The output member of a robot-joint reducer takes torque from three cranks to the arm. Heights run from the motor-side face; cranks stand at 0°, 120°, 240° on 63 mm radius.

- Bearing inner ring 200 × 24 at 72–96; its outer ring stays free.
- Tapered cups, 58 OD, backs at 93.5, on 1 mm shims and 2 mm circlips.
- Gears 102.2 across at 106–120.
- Input gear through the middle: 48 across up to 72, then coned down to a 22.5 neck; its pinion 30.8 across at 99–120.5, with the head of an M8 draw bolt on the end.
- Pin ring, with the discs in it, at 32–72.
- An end plate at 29, reached through disc openings at 60°, 180°, 300°: radius 40–94, half width 16.5–34, orbiting 2.2. Per opening: two M16 screws, 75 out and 14 aside; one 10 mm taper pin at 60.5.
- Seal lip, 245, at 105, fitted from below.
- Arm face at 125, rim 245 h7. Per opening angle: eight M10, 9° apart on 225; two M16, ±10° on 172. Dowels 14 and 6.5 at radius 96, 300° and 60°.
- 7,840 N m; half crosses the end plate.
- 3,000 yearly.

Torque has to pass from the end plate through the discs, so three posts are cast in one with the carrier's plate. Separate posts would add a second loaded joint. Ductile iron, sand cast, gives this shape directly; turning and milling finish it.

Each post fills its opening: 44 mm deep, 27 wide at the inside and about 57 at its widest, with 1.5° of draft. At full orbit about 1.6 mm stays free. At the worst torque each post takes about 17 kN and bends at about 40 MPa across its screw holes. A 3 mm fillet eases its root.

The gears run in 108 mm pockets, 2.9 mm clear of their tips, so they add no length. A 220 mm shoulder, 1.5 mm high, backs the inner ring and keeps the rim off the outer one. A ramp of 6 mm at 30° opens the seal's lip as the rim enters.

Cup seats, taper holes and journal are finished with the end plate screwed on, so that the three cranks stand parallel and share the load.

CAD program (CadQuery, mm):

```python
"""Output carrier."""

from math import cos, hypot, radians, sin, sqrt, tan
import cadquery as cq

LENGTH = 125
EDGE, FINE_EDGE = 0.5, 0.3
LEAD_IN = 1
CRANKS = 3
MODULE = 1.75
GEAR_TEETH = 57
PINION_TEETH = 15
CRANK_R = MODULE * (GEAR_TEETH + PINION_TEETH) / 2
RING_Z0, RING_Z1 = 32, 72
RING_MID = (RING_Z0 + RING_Z1) / 2
MAIN_BORE = 200
MAIN_W = 24
MAIN_PRESS = 0.02  # a light fit, which the carrier screws draw home
MAIN_JOURNAL_D = MAIN_BORE + MAIN_PRESS
SHOULDER_D, RING_GAP = 220, 1.5  # the carrier bears on the inner ring, and clears the outer one
MAIN_Z1 = RING_Z1 + MAIN_W
LAND_RAMP, LAND_RAMP_ANGLE = 6, 30  # on the carrier's inner edge: opens the lips from their air side
OUTPUT_D = 245  # h7: the driven member centres on this rim, and has a pocket for the head of the draw bolt
RECESS_D, RECESS_DEPTH = 130, 5  # the cranks end 1 above its floor, so a spigot may enter by 3 at most
POCKET_D, WELL_D = 108, 118
POCKET_Z = 101
CENTRE_HOLE_D = 52
LANDS = (60, 180, 300)
RIM_THREAD, RIM_CIRCLE_D, RIM_HOLES, RIM_STEP = 10, 225, 8, 9
RIM_DEPTH = 20
DRIVE_THREAD, DRIVE_CIRCLE_D, DRIVE_SPREAD = 16, 172, 10
DRIVE_DEPTH = 34
DOWEL_R = 96
OUTPUT_DOWELS = ((14, 300, LEAD_IN), (6.5, 60, FINE_EDGE))  # diameter, angle, chamfer
OUTPUT_DOWEL_DEPTH = 16
PLATE_GAP = 3  # between each carrier half and the pin ring
PLATE_Z, POST_Z = RING_Z1 + PLATE_GAP, RING_Z0 - PLATE_GAP
POST = (45, 89, 13.5, 35, 9)  # inner and outer radius, half widths there, corner radius
POST_DRAFT, POST_FILLET = 1.5, 3  # left as cast
SCREW_D = 16
SCREW_X, SCREW_Y = 75, 14
SCREW_DEPTH = 38
LOCATOR_D, LOCATOR_L, LOCATOR_TAPER = 10, 40, 1 / 50  # ISO 8736 taper pin, by its small end
LOCATOR_R, LOCATOR_DEPTH = 60.5, 24  # 1.5 d from the inner edge of the post, and clear of the counterbores
LOCATOR_Z = POST_Z - LOCATOR_L / 2  # its large end, when the taper has stopped it
LOCATOR_PRESS = 0.02  # driven 1 past hand-tight, whatever its size: the thinnest pin of h10 goes 2.9 deeper, and the hole has 4 to spare
WASHER_T = 1.5
TAPER_OD = 58
TAPER_W = 20
CUP_SEAT_D = TAPER_OD - 0.02
SHIM_T = 1
BORE_CLIP_T, BORE_GROOVE_D, BORE_GROOVE_W = 2, 61, 2.15  # DIN 472, 58
CONE_OFF = RING_Z1 - RING_MID + WASHER_T  # this and the next two from the middle of the pin ring
SHIM_OFF = CONE_OFF + TAPER_W
BORE_CLIP_OFF = SHIM_OFF + SHIM_T


def polar(r, angle):
    return r * cos(radians(angle)), r * sin(radians(angle))


def turned(x, y, angle):
    c, s = polar(1, angle)
    return x * c - y * s, x * s + y * c


CRANK_AT = [polar(CRANK_R, k * 360 / CRANKS) for k in range(CRANKS)]
RIM_AT = [polar(RIM_CIRCLE_D / 2, land + (k - (RIM_HOLES - 1) / 2) * RIM_STEP) for land in LANDS for k in range(RIM_HOLES)]
DRIVE_AT = [polar(DRIVE_CIRCLE_D / 2, land + side * DRIVE_SPREAD) for land in LANDS for side in (-1, 1)]
SCREW_AT = [turned(SCREW_X, side * SCREW_Y, land) for land in LANDS for side in (-1, 1)]
LOCATOR_AT = [polar(LOCATOR_R, land) for land in LANDS]


def round_piece(corners):
    """A round piece, from the corners of half its section: (diameter, height) or (diameter, height, chamfer)."""
    points = []
    for before, (d, z, *cut), after in zip(corners[-1:] + corners, corners, corners[1:] + corners[:1]):
        x = d / 2
        if cut:
            for p in (before, after):
                dx, dz = p[0] / 2 - x, p[1] - z
                step = cut[0] / hypot(dx, dz)
                points.append((x + dx * step, z + dz * step))
        else:
            points.append((x, z))
    return cq.Workplane("XZ").polyline(points).close().revolve(360, (0, 0, 0), (0, 1, 0))


def ramp(length, angle):
    """What a lead-in of that length and angle changes a diameter by."""
    return 2 * length * tan(radians(angle))


def locator_hole_d(z):
    return LOCATOR_D - LOCATOR_PRESS + (LOCATOR_Z + LOCATOR_L - z) * LOCATOR_TAPER


def sector(inner, outer, narrow, wide, corner):
    """The section of a carrier post, on +X."""
    # where the straight side meets the outer circle
    dx, dy = outer - inner, wide - narrow
    a, b, c = dx**2 + dy**2, inner * dx + narrow * dy, inner**2 + narrow**2 - outer**2
    t = (sqrt(b**2 - a * c) - b) / a
    x, y = inner + t * dx, narrow + t * dy
    return (
        cq.Sketch()
        .segment((inner, -narrow), (x, -y))
        .arc((x, -y), (outer, 0), (x, y))
        .segment((x, y), (inner, narrow))
        .segment((inner, narrow), (inner, -narrow))
        .assemble()
        .vertices()
        .fillet(corner)
        .reset()
    )


def crank_bore(bottom, top):
    """A seat for a tapered cup, with its circlip groove and a lead-in at both ends."""
    high = RING_MID + BORE_CLIP_OFF + BORE_CLIP_T
    low = high - BORE_GROOVE_W
    return round_piece([
        (0, bottom), (CUP_SEAT_D + 2 * EDGE, bottom), (CUP_SEAT_D, bottom + EDGE),
        (CUP_SEAT_D, low), (BORE_GROOVE_D, low), (BORE_GROOVE_D, high), (CUP_SEAT_D, high),
        (CUP_SEAT_D, top - EDGE), (CUP_SEAT_D + 2 * EDGE, top), (0, top),
    ])


def locator_hole(mouth, end):
    """One half's share of a taper hole."""
    return round_piece([
        (0, mouth), (locator_hole_d(mouth) + 2 * EDGE, mouth), (locator_hole_d(mouth + EDGE), mouth + EDGE), (locator_hole_d(end), end), (0, end),
    ])


def with_posts(plate):
    """The carrier's plate with the three posts that reach through the discs."""
    post = (
        cq.Workplane("XY", origin=(0, 0, POST_Z))
        .placeSketch(sector(*POST))
        .extrude(PLATE_Z - POST_Z, taper=-POST_DRAFT)
    )
    body = plate
    for land in LANDS:
        body = body.union(post.rotate((0, 0, 0), (0, 0, 1), land))
    # the roots of the posts: all the edges of the underside but its full circles
    return (
        body.edges()
        .filter(lambda e: abs(e.Center().z - PLATE_Z) < 0.01 and not e.IsClosed())
        .fillet(POST_FILLET)
    )


land_z = MAIN_Z1 + RING_GAP
plate = round_piece([
    (CENTRE_HOLE_D, PLATE_Z), (MAIN_JOURNAL_D, PLATE_Z, LEAD_IN), (MAIN_JOURNAL_D, MAIN_Z1),
    (SHOULDER_D, MAIN_Z1), (SHOULDER_D, land_z),
    (OUTPUT_D - ramp(LAND_RAMP, LAND_RAMP_ANGLE), land_z), (OUTPUT_D, land_z + LAND_RAMP), (OUTPUT_D, LENGTH, EDGE),
    (RECESS_D, LENGTH, EDGE), (RECESS_D, LENGTH - RECESS_DEPTH), (WELL_D, LENGTH - RECESS_DEPTH),
    (WELL_D, POCKET_Z), (CENTRE_HOLE_D, POCKET_Z),
])
carrier = with_posts(plate)

pocket = cq.Workplane("XY", origin=(0, 0, POCKET_Z)).circle(POCKET_D / 2).extrude(LENGTH - POCKET_Z)
bore = crank_bore(PLATE_Z, POCKET_Z)
for x, y in CRANK_AT:
    carrier = carrier.cut(pocket.translate((x, y, 0)))
for x, y in CRANK_AT:
    carrier = carrier.cut(bore.translate((x, y, 0)))

top = cq.Workplane("XY", origin=(0, 0, LENGTH))
for d, depth, places in ((RIM_THREAD, RIM_DEPTH, RIM_AT), (DRIVE_THREAD, DRIVE_DEPTH, DRIVE_AT)):
    carrier = carrier.copyWorkplane(top).pushPoints(places).hole(d, depth)
for d, angle, edge in OUTPUT_DOWELS:
    carrier = (
        carrier.copyWorkplane(top)
        .pushPoints([polar(DOWEL_R, angle)])
        .cskHole(d, d + 2 * edge, 90, OUTPUT_DOWEL_DEPTH)
    )

carrier = carrier.cut(
    cq.Workplane("XY", origin=(0, 0, POST_Z)).pushPoints(SCREW_AT).circle(SCREW_D / 2).extrude(SCREW_DEPTH)
)
taper_hole = locator_hole(POST_Z, POST_Z + LOCATOR_DEPTH)
for x, y in LOCATOR_AT:
    carrier = carrier.cut(taper_hole.translate((x, y, 0)))

result = carrier
```
